A conveyor drive drum needs a cover that grips a flat belt, often wet and dirty.

- The steel shell under it is 588 mm long. It is 216 mm in diameter from 196 to 392 mm and tapers to 214.5 mm at both ends. This crown centres the belt and must still act through the cover.
- Finished diameter: at most 260 mm.
- Belt pull at the surface: 1,340 N running, 2,680 N at starting, in either direction. Total belt tension is 11,500 N.
- About 425 W of motor heat has to leave through the cover.
- Water and dirt must find a way out from under the belt.
- Outdoor use, -25 to +40 °C.
- 3,000 a year.

Grip wants rubber, but heat wants little of it. With a conductivity of about 0.2 W/mK and 0.4 m² of shell, 425 W through 6 mm costs some 32 K; 12 mm would cost twice that. I take 6 mm of natural rubber, which makes 228 mm over the crown.

The cover follows the shell's crown at constant thickness. Its surface is a field of diamonds, 37 mm along the drum and 20 mm round it, 27 to a row. The grooves between them are 2.5 mm deep and about 5.7 mm wide at the top. They run slantwise, so water and dirt can leave sideways whichever way the drum turns. A closed skin of 3.5 mm stays underneath and covers the steel.

The rubber is vulcanised onto the shell in a segment mould. The bond is lightly loaded: 2,680 N over half the girth is under 0.02 N/mm². The diamonds' sides slope by 30°, which lets the segments draw off and gives each block a broad foot.

The part in CadQuery (millimetres):

```python
"""Lagging. Rubber of 65 Shore A, vulcanised onto the shell. The grooves between its diamonds shed water and dirt."""

import math

import cadquery as cq

FACE = 600  # over both end housings
CROWN_D, END_D = 216, 214.5  # a cylindrical middle third and two cones centre the belt
RIM = 6  # each end housing's flange, which stays bare
SHELL_L = FACE - 2 * RIM
LAGGING_T, GROOVE_DEPTH = 6, 2.5
DIAMONDS_ROUND, DIAMONDS_ALONG = 27, 12
DIAMOND_L, DIAMOND_W, DIAMOND_DRAFT = 37, 20, 30
AXIS_HEIGHT = CROWN_D / 2 + LAGGING_T


def crown(over):
    """The shell's crowned line, so much further out."""
    return [(END_D / 2 + over, 0), (CROWN_D / 2 + over, SHELL_L / 3), (CROWN_D / 2 + over, 2 * SHELL_L / 3), (END_D / 2 + over, SHELL_L)]


def sleeve(outer, inner):
    """A crowned sleeve between two heights over the shell."""
    return (
        cq.Workplane("XZ")
        .polyline(crown(outer) + crown(inner)[::-1])
        .close()
        .revolve(360, (0, 0, 0), (0, 1, 0))
    )


row_pitch = SHELL_L / DIAMONDS_ALONG / 2
skin = sleeve(LAGGING_T, LAGGING_T - GROOVE_DEPTH - 0.5)

# the diamond has its nominal size at AXIS_HEIGHT and widens towards its foot
flat_distance = DIAMOND_W * DIAMOND_L / 2 / math.hypot(DIAMOND_W, DIAMOND_L)
foot = 1 + LAGGING_T * math.tan(math.radians(DIAMOND_DRAFT)) / flat_distance
half_w, half_l = foot * DIAMOND_W / 2, foot * DIAMOND_L / 2
diamond = (
    cq.Workplane("YZ", origin=(AXIS_HEIGHT - LAGGING_T, 0, 0))
    .polyline([(half_w, 0), (0, half_l), (-half_w, 0), (0, -half_l)])
    .close()
    .extrude(2 * LAGGING_T, taper=DIAMOND_DRAFT)
)

strip = []  # one zigzag of diamonds from end to end
for row in range(2 * DIAMONDS_ALONG + 2):
    placed = diamond.rotate((0, 0, 0), (0, 0, 1), row % 2 * 180 / DIAMONDS_ROUND).translate((0, 0, (row - 0.5) * row_pitch))
    strip.extend(placed.intersect(skin).solids().vals())

diamonds = (
    cq.Workplane("XY")
    .polarArray(0, 0, 360, DIAMONDS_ROUND)
    .eachpoint(cq.Compound.makeCompound(strip))
)
lagging = sleeve(LAGGING_T - GROOVE_DEPTH, 0).union(diamonds)

result = lagging
```
